Close the back of a two-valve air block in a pipette controller, airtight and for good. x runs inward from the upper trigger's face, in mm.
- The block is acetal. Its back is a round-ended bar 10.4 wide about two valve axes, the lower one 22 below the upper. The back face meets the upper axis at x 55.3 and the lower at x 63.3.
- In that face is a round-ended recess about the same axes, 7.2 wide and 2.4 deep. Air must pass along it from one valve to the other.
- Valve stems, 3 in diameter, move along x. They must be stopped at x 54.5 (upper) and 62.5 (lower), each with up to 10 N.
- Ribs of the housing leave 1.5 behind the block's back.
- 30 kPa inside, either way. 20,000 a year, and no gasket or loose fasteners.

A permanent airtight joint between two small plastic parts suggests an ultrasonic weld, so I take the block's own material, acetal. The lid is 1.4 mm thick with the block's outline, and fits the 1.5 mm behind it.

A rim enters the recess. Its first 0.6 mm is 7.1 mm wide and centres the lid; the next 1 mm is 7.8 mm wide, 0.6 mm more than the recess, and melts into its wall as a shear joint. Such a joint seals all the way round even if the parts are slightly off size, provided that there is enough to melt. A part 32 mm long usually gets 0.3 to 0.4 mm a side, and this one has 0.6 / 2 = 0.3 mm all round. A step only 0.25 mm wider than the recess would be too little: if the lid is 0.1 mm short and the recess 0.1 mm long, only 0.05 mm of the 0.25 mm is left, and a lid that sits to one side leaves a leak at the other end. Of the 0.6 mm the same pair keeps 0.4 mm, or 0.2 mm a side. Its lid can sit up to 0.15 mm off centre, and then 0.05 mm is still there to melt at the other end. Inside the rim a channel 5.4 mm wide stays open for the air.

Two stubs of 2.4 mm diameter stand 0.8 mm proud of the joint face on the valve axes and stop the stems. At 10 N each carries 10 / 4.5 = 2.2 MPa. The part has no undercut and is moulded in a plain tool parted on the welding face.

The part in OpenSCAD (millimetres):

```openscad
// Valve cover.

$fn = 96;

STAGGER = [8, 0, -22];  // from the upper valve to the lower valve
STROKE = 11;
STEM_END = 43.5;
BLOCK_BACK = 55.3;
BAR = 10.4;
BAR_THICK = 3.8;
GALLERY = 7.2;
COVER = 1.4;
SHEAR = 0.6;  // interference of the ultrasonic weld, both sides together
SHEAR_LONG = 1;  // travel of the ultrasonic welds
VALVES = [[0, 0, 0], STAGGER];
eps = 0.01;

// A slot round both valves, between two slanted planes that lie start and end behind the block's back.
module bar(wide, start, end) {
    slant = STAGGER.x / STAGGER.z;
    multmatrix([
        [1, 0, slant, BLOCK_BACK + start],
        [0, 1, 0, 0],
        [0, 0, 1, 0],
        [0, 0, 0, 1]
    ])
        rotate([90, 0, 90])
            linear_extrude(end - start)
                hull() {
                    circle(d = wide);
                    translate([0, STAGGER.z]) circle(d = wide);
                }
}

union() {
    difference() {
        union() {  // shear joint and its lead
            bar(GALLERY + SHEAR, -SHEAR_LONG, eps);
            bar(GALLERY - 0.1, -SHEAR_LONG - 0.6, eps);
        }
        bar(GALLERY - 1.8, -BAR_THICK, 2 * eps);
    }
    bar(BAR, 0, COVER);
    for (valve = VALVES)  // stops for the stems
        translate(valve + [STEM_END + STROKE, 0, 0])
            rotate([0, 90, 0])
                cylinder(r = 1.2, h = BLOCK_BACK + 0.6 - STEM_END - STROKE);
}
```
